This is the on/off knob of a lighted bathroom mirror, turned by wet fingers and seen from close by. It goes on a rotary switch that stands out of a sloping metal cover.

Measure along the spindle from the cover's surface:
- the spindle is brass, 4 mm across and knurled, and ends at 9 mm;
- a ring nut, 11 mm across, fills the first 2 mm around it and must not be rubbed;
- the switch's threaded bush, 8 mm across, stands up through the nut to 2.5 mm and must not be rubbed either;
- a joint of the mirror's arm comes within 14.6 mm of the spindle's axis, so stay within 10 mm of the axis to leave room for fingers, and below 20 mm in height.

The knob must not slip or come off in use; nobody needs to remove it. The metal parts around it are bright. We need 30,000 a year.

Fingers reach this knob from any side beside the arm's joint, so it is a ball, 12.5 mm across, on a slim neck. The ball has no corners to catch and leaves more than 8 mm to the joint.

The foot sits 3 mm above the cover, 1 mm clear of the nut and 0.5 mm clear of the bush. That puts 6 mm of spindle into the knob. The bore is 3.9 mm for a 4 mm knurled spindle, so the knurl bites and no screw is needed. It is 8 mm deep, so the spindle can't bottom before the knob is at its height.

Die-cast zinc gives the weight of solid metal and takes bright nickel. The mould parts at the ball's widest circle, 6.5 mm from the foot. Below it the neck widens from 7 toward 7.6 mm, so it draws freely. The bore is cored, then drilled to size, because the press fit needs a closer hole than casting gives.

The part in OpenSCAD (millimetres):

```openscad
// Knob. z = 0 is its foot, 3 mm above the cover's surface; z runs outward along the spindle.

$fn = 96;

KNOB_D = 12.5;
KNOB_NECK_D = 7;
KNOB_CENTRE = 6.5;
KNOB_BORE_D = 3.9;  // the spindle's knurl bites into it
KNOB_BORE_L = 8;

eps = 0.01;

// A blind hole down from z = 0, with the drill's point.
module drilled(d, depth) {
    rotate_extrude()
        polygon([
            [0, eps],
            [0, -depth - d / 2 / tan(59)],
            [d / 2, -depth],
            [d / 2, eps]
        ]);
}

module neck() {
    cylinder(h = KNOB_CENTRE, r1 = KNOB_NECK_D / 2, r2 = KNOB_NECK_D / 2 + 0.3);
}

module ball() {
    translate([0, 0, KNOB_CENTRE])
        sphere(d = KNOB_D);
}

module bore() {
    rotate([180, 0, 0])
        drilled(KNOB_BORE_D, KNOB_BORE_L);
}

difference() {
    union() {
        neck();
        ball();
    }
    bore();
}
```
